Upper shell of a 250 V relay socket, separating eleven live paths. Millimetres: x from one end (length 77.5), y from the middle, z from the foot.
- Relay axis x 44, seat near z 27: eleven 2.36 pins on a 19.05 circle, spigot 8 x 15, 2.4 key toward x 0. Its bail hooks into either side at x 41.
- Screw clamps, six per end, 6.3 inside the end faces, 6.15 apart. Cages are 4.9 wide, 4.8 long (6.9 at the foot). Heads 4.6 wide stop at z 28.8 (three at 22.3); a 4 wide blade passes. Wires, one solid 6 mm² or two 2.5 mm², enter endwise.
- Strips 1 thick, undersides z 11.7 and 18.2 (one drops to 4.7 under the bore), kept 5 apart.
- A 36.0 wide base snaps in from below: barbs each side at x 11.8, 44, 65.8, catching at z 1.8, 5.3, 1.8.
- 35 mm rail: x 21.6 to 57.1 stays free below z 3.5. The base's latch guide, 13.6 wide, passes the end wall at x 0 below z 4.7; the latch must stop after 2.5 outward.
- M3 panel screws: x 34.8, y ±15.
- Module blades: x 22, y ±5, and a third at x 21.3, y 0. Label grooves: y ±9.2.
- No finger access; 70 °C; 200,000 yearly.

Live parts, heat and thin walls call for flame-retardant PA6 with 30 % glass, injection moulded. The many pockets would trap a core unless they all open the same way, so everything inside opens downward with 0.5° of draft. Slides form the wire entries and snap windows.

Six clamps at 6.15 mm, each in a 5.45 mm pocket, need 36.2 mm inside. Side walls of 0.9 mm make the body 38 mm wide, and they flex over the barbs. Walls hanging from the deck separate neighbouring strips, and cross ribs hold the strips down when the relay is pulled.

The bore starts at 8.55 mm, so that after draft 8.28 mm remains at the bottom. Its floor keeps the spigot off the live strips. Each screwdriver well narrows to a 4.2 mm rim: the blade passes, the head does not. The panel screws' notches have thicker walls behind, where a tight screw bends the shell.

The model, in build123d:

```python
"""Housing."""

from math import radians, tan
from build123d import *

LENGTH, WIDTH, HEIGHT, DECK = 77.5, 38, 33.5, 26.8
WALL, DRAFT, EDGE, PLAY = 1.2, 0.5, 0.4, 0.1
COIL_ROW, FAR_ROW = 15, 66.8  # inner faces of the two raised rows
CHANNEL, CHANNEL_Z, LEDGE_Z, DECK_X = (18.3, 25), 24.3, 25.7, 25.8
GUIDE_Y, GUIDE_W, GUIDE_OUT = 12.2, 7.6, 1.6  # module guides behind the coil row
SLIT_END, SLIT_W = 29.5, 1.4
MODULE_X, MODULE_Y, MODULE_HOLE = 22, 5, (1.2, 3.4)
RECESS_X, RECESS_W, RECESS_Z = 58.2, 21.2, 25.3
KEY_X, KEY_GRID, KEY_HOLE, KEY_DEPTH = 62.5, (3.7, 8.3), (1.8, 2), 2
PORT_Y, PORT, PORT_DEPTH = -11.9, (4, 9.3), 4.5
NOTCH_X, NOTCH_Y, NOTCH_D, SEAT_D, SEAT_Z = 34.8, 15, 3.8, 5.8, 23.6  # M3 panel screws, ISO 1207 or 4762
NOTCH_BOSS, SEAT_BOSS, BACKING_D, BACKING_Y = 6, 8.4, 7.6, 14.7
BAIL_OUTLINE = [(37.5, DECK), (37.5, 18.8), (39.5, 14.1), (42.7, 14.1), (42.7, DECK)]
BAIL_Y, BAIL_X, BAIL_Z, BAIL_STEP, BAIL_HOLE, BAIL_DEPTH = 18, 41, 14.4, 2.5, (2.8, 1.5), 1
WINDOWS, WINDOW = [(11.8, 1.8), (44, 5.3), (65.8, 1.8)], (4, 2)  # x and sill of each
RAIL = (21.6, 57.1)
RAIL_Z = 3.5
CENTRE, PINS, PIN_CIRCLE, PIN_HOLE = Vector(44, 0), 11, 19.05, 2.8
COLLAR_D, COLLAR_H, BORE, BORE_DEPTH, KEYWAY_W, KEYWAY_R = 3.8, 0.4, 8.55, 15.3, 2.75, 5.8
PITCH, SCREW_X, WELL_D = 6.15, 6.3, 4.8
LOW_SILL, HIGH_SILL, OPENING = 7.9, 14.4, 3.8  # floors of the open cages, and the room above them
ENTRY_W, ENTRY_H, ENTRY_Z, PANEL_X, PANEL_W, RIB_TOP = 4.2, 5.4, {LOW_SILL: 7.2, HIGH_SILL: 13}, 1.4, 4.9, 32.6
DOVETAIL, DOVETAIL_Y, DOVETAIL_Z = (1.1, 2, 0.3, 1), 1.5 * PITCH, 25  # mouth, root, neck, depth
POCKET_L, POCKET_W, PARTITION_Z, RIB, RIM_D = 5.6, 5.45, 6.2, 0.9, 4.2  # the rim passes a 0.8 x 4 blade
FRONT_WALL, BACK_WALL, WIRE_STOP, PARTITION_END = 2.35, 9.7, 11.4, {1: 12.8, -1: 16}
CAGE_INSIDE = 3.5
SCREW_L = 6.5
HEAD_H = 2
SCREW_LIFT = 1.1
STRIP_T = 1
NARROW = 3
FLOOR_Z = RAIL_Z + WALL
GATE_W = 13.8
PEG_W = 5.6
PEG_Z = 2.1
SIDES = (1, -1)
STANDING, HANGING = ((Align.CENTER, Align.CENTER, end) for end in (Align.MIN, Align.MAX))
INNER_W, CEILING = 5 * PITCH + POCKET_W, DECK - WALL
TONGUE_TOP = OPENING + STRIP_T  # above the sill
POCKET_H = TONGUE_TOP + SCREW_L + HEAD_H + SCREW_LIFT
LOW, HIGH = LOW_SILL + OPENING, HIGH_SILL + OPENING  # undersides of the strips
CLIP_Z = LOW + STRIP_T
LANE = [(i + 0.5) * PITCH for i in range(3)]
TERMINALS = [(pin, way, (2.5 - i) * PITCH, LOW_SILL if pin in (2, 10) else HIGH_SILL)
             for way, row in ((1, (10, 11, 6, 2, 1, 2)), (-1, (9, 8, 7, 5, 3, 4))) for i, pin in enumerate(row)]


def bearing(pin):
    return 180 + (pin - 0.5) * 360 / PINS


def spoke(pin, radius):
    """The point at that radius toward a relay pin; half numbers lie between two pins."""
    return tuple(CENTRE + Vector(radius, 0).rotate(Axis.Z, bearing(pin)))[:2]


def mirrored(line):
    return [(x, -y) for x, y in line]


TUBE_R = (BORE + RIB) / 2
BETWEEN = (8.6, 13.4)
TO_MODULE = [(MODULE_X, LANE[2]), (MODULE_X, MODULE_Y - NARROW / 2)]
WALL_ROOT, NEAR_END, FAR_END = 1.25, PARTITION_END[1] - 0.5, LENGTH - PARTITION_END[-1] + 0.5
PAIRED_WALLS = [
    [spoke(10.5, TUBE_R), (33.4, 6.8), (31.7, 6.8), (26.2, 2 * PITCH), (NEAR_END, 2 * PITCH)],
    [(25.7, -1), (25.7, 2.4), (24.4, 6.7), (23.8, 7.3), (18.5, 7.3), (16, PITCH), (NEAR_END, PITCH)],
    [spoke(9.5, TUBE_R), spoke(9.5, 12.7), (37, 13.2)],
    [spoke(7.5, TUBE_R), (51.4, BETWEEN[0]), (58.1, BETWEEN[0]), (60.5, PITCH), (FAR_END, PITCH)],
    [(48, 2.1), (51.2, 2.1), (56.3, 3.6), (57.7, 2.2), (57.7, -1)],
]
WALLS = PAIRED_WALLS + [mirrored(line) for line in PAIRED_WALLS] + [
    [(25.7, 0), (CENTRE.X - KEYWAY_R, 0)], [(57.7, 0), (FAR_END, 0)],
    [(25.7, 2.4), (20.5, 2.4), (17.1, 6.6)], [(25.7, -2.4), (18, -2.4), (16, 0), (NEAR_END, 0)],
    [spoke(8.5, TUBE_R), (45.9, BETWEEN[1]), (60.1, BETWEEN[1]), (61.2, 2 * PITCH), (FAR_END, 2 * PITCH)],
    [spoke(3.5, TUBE_R), (45.9, -BETWEEN[1]), (51.3, -BETWEEN[1])],
    [(58.2, -BETWEEN[1]), (60.1, -BETWEEN[1]), (61.2, -2 * PITCH), (FAR_END, -2 * PITCH)],
]
CROSS_RIBS = [([(56.8, INNER_W / 2), (56.8, -BETWEEN[0])], CLIP_Z), ([(50, -BETWEEN[1]), (51.2, -BETWEEN[1]), (56, -BETWEEN[0])], CLIP_Z),
              ([(33, 6.8), (33, 12.5)], CLIP_Z), ([(33, -6.8), (33, -12.5)], CLIP_Z), ([(28.7, -4), (28.7, 4)], HIGH + STRIP_T)]


def inward(way, depth):
    """The x that lies so deep behind the end face of a row."""
    return depth if way > 0 else LENGTH - depth


def lean(height):
    return height * tan(radians(DRAFT))


def drafted(plan, z0, z1):
    """A plan extruded up or down with draft, full size at z0."""
    with BuildPart(mode=Mode.PRIVATE) as prism:
        extrude(plan, amount=z1 - z0, dir=(0, 0, 1))
        draft(prism.faces().filter_by(Plane.XY, reverse=True), Plane.XY, DRAFT if z1 > z0 else -DRAFT)
    return Pos(0, 0, z0) * prism.part


def block(x0, x1, width, z0, z1, y=0):
    with BuildSketch(mode=Mode.PRIVATE) as plan, Locations(((x0 + x1) / 2, y)):
        Rectangle(abs(x1 - x0), width)
    return drafted(plan.sketch, z0, z1)


def band(line, width):
    """A plan of even width along a middle line, mitred at its corners."""
    points = [Vector(point) for point in line]
    ways = [(b - a).normalized() for a, b in zip(points, points[1:])]
    mitres = [(a + b).rotate(Axis.Z, 90) * width / 2 / (1 + a.dot(b)) for a, b in zip(ways[:1] + ways, ways + ways[-1:])]
    with BuildSketch(mode=Mode.PRIVATE) as plan:
        Polygon([p - m for p, m in zip(points, mitres)] + [p + m for p, m in zip(points, mitres)][::-1], align=None)
    return plan.sketch


def keyed_bore(wall=0):
    """The plan of the spigot's bore; its keyway lies between pins 1 and 11."""
    with BuildSketch(mode=Mode.PRIVATE) as plan, Locations(CENTRE):
        Circle(BORE / 2 + wall)
        with Locations((-KEYWAY_R / 2, 0)):
            SlotOverall(KEYWAY_R + 2 * wall, KEYWAY_W + 2 * wall)
    return plan.sketch


def notch(side, width, y=NOTCH_Y):
    """The plan of a panel screw's notch, open to the side."""
    with BuildSketch(mode=Mode.PRIVATE) as plan:
        SlotCenterPoint((NOTCH_X, side * WIDTH / 2), (NOTCH_X, side * y), width)
    return plan.sketch


def notch_boss(side):
    """The plan of the wall round a notch, thickest at the back, where a tight panel screw bends it most"""
    with BuildSketch(mode=Mode.PRIVATE) as plan:
        add(notch(side, NOTCH_BOSS))
        with Locations((NOTCH_X, side * BACKING_Y)):
            Circle(BACKING_D / 2)
    return plan.sketch


def dovetail(way, side, ridge=0):
    """The plan of a tag groove in an end face, or of a tag's leg with a crush ridge on each flank."""
    mouth, root, neck, depth = DOVETAIL
    half = [(-0.5, mouth / 2), (neck, mouth / 2), ((neck + depth) / 2, (mouth + root) / 4 + ridge), (depth, root / 2)]
    corners = half + [(x, -v) for x, v in reversed(half)]
    with BuildSketch(mode=Mode.PRIVATE) as plan:
        Polygon([(inward(way, PANEL_X + x), side * DOVETAIL_Y + v) for x, v in corners], align=None)
    return plan.sketch


def side_plane(side, y):
    """An x-z sketch plane at that distance from the middle."""
    return Plane.XZ.offset(-side * y)


def housing_hollow():
    """The inside of the housing, all of it open downward"""
    front = SCREW_X - POCKET_L / 2
    with BuildPart(mode=Mode.PRIVATE) as hollow:
        add(block(WALL, LENGTH - WALL, INNER_W, 0, FLOOR_Z))
        add(block(FRONT_WALL, LENGTH - WALL, INNER_W, 0, PARTITION_Z))
        add(block(PARTITION_END[1], LENGTH - PARTITION_END[-1], INNER_W, 0, CHANNEL_Z - WALL))
        add(block(DECK_X + RIB, RECESS_X - WALL, INNER_W, 0, CEILING))
        # Cage pocket, passage for the tongue, and the room behind the pocket's back wall, where a rib holds the tongue's root down
        for _, way, y, sill in TERMINALS:
            end, roof = PARTITION_END[way] + 1, (HEIGHT if way > 0 else RECESS_Z) - WALL
            rooms = ((front, front + POCKET_L, sill + POCKET_H), (FRONT_WALL, end, sill + TONGUE_TOP), (BACK_WALL, end, roof))
            add([block(inward(way, x0), inward(way, x1), POCKET_W, 0, top, y) for x0, x1, top in rooms])
            add(block(inward(way, BACK_WALL - EDGE), inward(way, WIRE_STOP + RIB), WALL, roof, sill + TONGUE_TOP, y), mode=Mode.SUBTRACT)
        # Coring beside the recess; walls round the screw notches and behind the bail holes; floors under the openings of the deck
        for side in SIDES:
            add(block(CENTRE.X, FAR_ROW, POCKET_W, 0, CEILING, side * LANE[2]))
            keys = (KEY_GRID[0] + KEY_HOLE[0]) / 2 + RIB
            add([drafted(notch_boss(side), CEILING, 0), drafted(notch(side, SEAT_BOSS), CEILING, SEAT_Z - WALL),
                 block(NOTCH_X, BAIL_OUTLINE[-1][0] + RIB, 2 * (BAIL_DEPTH + RIB), CEILING, CLIP_Z, side * BAIL_Y),
                 block(KEY_X - keys, KEY_X + keys, KEY_HOLE[1] + 2 * RIB, CEILING, RECESS_Z - KEY_DEPTH - RIB, side * KEY_GRID[1] / 2)], mode=Mode.SUBTRACT)
        add(block(KEY_X - PORT[0] / 2 - RIB, KEY_X + PORT[0] / 2 + RIB, PORT[1] + 2 * RIB, CEILING, DECK - PORT_DEPTH - RIB, PORT_Y), mode=Mode.SUBTRACT)
        add(block(DECK_X, SLIT_END + RIB, SLIT_W + 2 * RIB, CEILING, CHANNEL_Z - WALL - RIB), mode=Mode.SUBTRACT)
        # Spigot tube, channel walls and cross ribs; the coil strips pass under two walls to the module's clips
        add(drafted(keyed_bore(RIB), CEILING, DECK - BORE_DEPTH - RIB), mode=Mode.SUBTRACT)
        for line, bottom in [(line, PARTITION_Z) for line in WALLS] + CROSS_RIBS:
            add(drafted(band(line, WALL_ROOT), CEILING, bottom), mode=Mode.SUBTRACT)
        add([drafted(band(line, NARROW + 6 * PLAY), 0, CLIP_Z) for line in (TO_MODULE, mirrored(TO_MODULE))])
    return hollow.part


def wire_entries(way):
    """Six funnels through an end wall; each ends as wide as the cage is inside, level with its open floor and just under the tongue."""
    with BuildPart(mode=Mode.PRIVATE) as funnels:
        for _, _, y, sill in (terminal for terminal in TERMINALS if terminal[1] == way):
            for depth, z, size in ((WALL - PLAY, ENTRY_Z[sill], (ENTRY_W, ENTRY_H)), (FRONT_WALL + 2 * PLAY, sill, (CAGE_INSIDE, OPENING - PLAY))):
                with BuildSketch(Plane.YZ.offset(inward(way, depth))), Locations((y, z)):
                    Rectangle(*size, align=(Align.CENTER, Align.MIN))
            loft(ruled=True)
    return funnels.part


def side_openings(side):
    """A recess with three blind holes for the relay's bail, and three snap windows."""
    with BuildPart(mode=Mode.PRIVATE) as openings:
        with BuildSketch(side_plane(side, WIDTH / 2)):
            Polygon(BAIL_OUTLINE, align=None)
        extrude(amount=side * (WIDTH / 2 - BAIL_Y))
        with BuildSketch(side_plane(side, WIDTH / 2)), Locations([(BAIL_X, BAIL_Z + i * BAIL_STEP) for i in range(3)]):
            Polygon((-BAIL_HOLE[0] / 2, 0), (BAIL_HOLE[0] / 2, 0), (0, BAIL_HOLE[1]), align=None)
        extrude(amount=side * (WIDTH / 2 - BAIL_Y + BAIL_DEPTH))
        with BuildSketch(side_plane(side, WIDTH / 2)), Locations(WINDOWS):
            Rectangle(*WINDOW, align=(Align.CENTER, Align.MIN))
        extrude(amount=side * WALL)
    return openings.part


slope = lean(HEIGHT - LEDGE_Z)
with BuildPart() as housing:
    add(block(0, LENGTH, WIDTH, 0, HEIGHT))
    # Deck and cross channel between the raised rows
    with BuildSketch(Plane.XZ):
        Polygon((COIL_ROW - slope, HEIGHT), (COIL_ROW, LEDGE_Z), (CHANNEL[0], LEDGE_Z), (CHANNEL[0], CHANNEL_Z),
                (CHANNEL[1], CHANNEL_Z), (CHANNEL[1], LEDGE_Z), (DECK_X, LEDGE_Z), (DECK_X, DECK),
                (FAR_ROW, DECK), (FAR_ROW + slope, HEIGHT), align=None)
    extrude(amount=WIDTH, both=True, mode=Mode.SUBTRACT)
    flanks = [face for face in housing.faces() if abs(face.normal_at().Y) > 0.9]
    rims = flanks + housing.faces().filter_by(Plane.XY).filter_by_position(Axis.Z, DECK - PLAY, HEIGHT + PLAY)
    ledge = housing.edges().sort_by_distance((CHANNEL[1], 0, LEDGE_Z))[0]
    fillet({ledge, *(edge for face in rims for edge in face.edges() if edge.center().Z > 1)}, EDGE)
    for side in SIDES:
        guide = block(COIL_ROW - 1, COIL_ROW + GUIDE_OUT, GUIDE_W, LEDGE_Z, HEIGHT, side * GUIDE_Y)
        add(guide.fillet(EDGE, guide.edges().filter_by_position(Axis.Z, DECK, HEIGHT + PLAY)))
    # Rail recess and the gate for the latch
    with Locations((sum(RAIL) / 2, 0)):
        Box(RAIL[1] - RAIL[0], WIDTH, 2 * RAIL_Z, mode=Mode.SUBTRACT)
    add(block(-1, WALL + PLAY, GATE_W, 0, FLOOR_Z), mode=Mode.SUBTRACT)
    # End faces: sunk panels between ribs with bevelled tops, wire entries, tag grooves
    for _, way, y, sill in TERMINALS:
        panel = block(inward(way, -1), inward(way, PANEL_X), PANEL_W, HEIGHT, FLOOR_Z, y)
        sloping_sill = Plane((inward(way, PANEL_X), y, ENTRY_Z[sill]), z_dir=(-way, 0, 2))
        add(split(panel, sloping_sill, mode=Mode.PRIVATE), mode=Mode.SUBTRACT)
    for way in SIDES:
        with BuildSketch(Plane.XZ):
            brow = ((0, RIB_TOP - 2 * EDGE), (2 * EDGE, RIB_TOP), (PANEL_X - PLAY, RIB_TOP), (PANEL_X + 2 * PLAY, HEIGHT), (0, HEIGHT))
            Polygon([(inward(way, depth), z) for depth, z in brow], align=None)
        extrude(amount=(5 * PITCH + PANEL_W + PLAY) / 2, both=True, mode=Mode.SUBTRACT)
        add(wire_entries(way), mode=Mode.SUBTRACT)
        add([drafted(dovetail(way, side), HEIGHT, DOVETAIL_Z) for side in SIDES], mode=Mode.SUBTRACT)
    # Screwdriver wells, each ending in a rim that keeps its screw in
    for _, way, y, sill in TERMINALS:
        depth = HEIGHT - sill - POCKET_H
        with Locations((inward(way, SCREW_X), y, HEIGHT)):
            Cone(WELL_D / 2 - lean(depth), WELL_D / 2, depth - RIB, align=HANGING, mode=Mode.SUBTRACT)
            with Locations((0, 0, RIB - depth)):
                CounterSinkHole(RIM_D / 2, WELL_D / 2 - lean(depth), RIB)
    # Relay seat: collared pin holes round the keyed bore
    with Locations(CENTRE + (0, 0, DECK + COLLAR_H / 2)), PolarLocations(PIN_CIRCLE / 2, PINS):
        Cone(COLLAR_D / 2, COLLAR_D / 2 - COLLAR_H / 3, COLLAR_H)
        Hole(PIN_HOLE / 2, WALL + COLLAR_H)
    fillet(housing.edges().filter_by(GeomType.CIRCLE).filter_by_position(Axis.Z, DECK + COLLAR_H - 0.01, DECK + COLLAR_H + 0.01), 1.5 * PLAY)
    add(drafted(keyed_bore(), DECK, DECK - BORE_DEPTH), mode=Mode.SUBTRACT)
    chamfer([edge for edge in housing.edges().filter_by(Plane.XY) if (edge.center() - CENTRE - (0, 0, DECK)).length < KEYWAY_R + PLAY], 2 * PLAY)
    # Panel screw notches with seats for the heads
    for width, mouth in ((NOTCH_D, 0), (SEAT_D, DECK)):
        add([drafted(notch(side, width), mouth, SEAT_Z) for side in SIDES], mode=Mode.SUBTRACT)
    # Module openings and slit in the channel; recess with its five blind openings
    add(block(CHANNEL[0], SLIT_END, SLIT_W, DECK, CHANNEL_Z - WALL), mode=Mode.SUBTRACT)
    with Locations((MODULE_X, 0, CHANNEL_Z)), GridLocations(0, 2 * MODULE_Y, 1, 2):
        Box(*MODULE_HOLE, 2 * WALL, mode=Mode.SUBTRACT)
    add(block(RECESS_X, FAR_ROW - EDGE, RECESS_W, DECK, RECESS_Z), mode=Mode.SUBTRACT)
    with Locations((KEY_X, 0, RECESS_Z)), GridLocations(*KEY_GRID, 2, 2):
        Box(*KEY_HOLE, 2 * KEY_DEPTH, mode=Mode.SUBTRACT)
    add(block(KEY_X - PORT[0] / 2, KEY_X + PORT[0] / 2, PORT[1], DECK, DECK - PORT_DEPTH, PORT_Y), mode=Mode.SUBTRACT)
    add([side_openings(side) for side in SIDES], mode=Mode.SUBTRACT)
    add(housing_hollow(), mode=Mode.SUBTRACT)
    # Peg that ends the latch's outward travel
    add(block(2 * PLAY, WALL, PEG_W, FLOOR_Z, PEG_Z))

result = housing.part
```
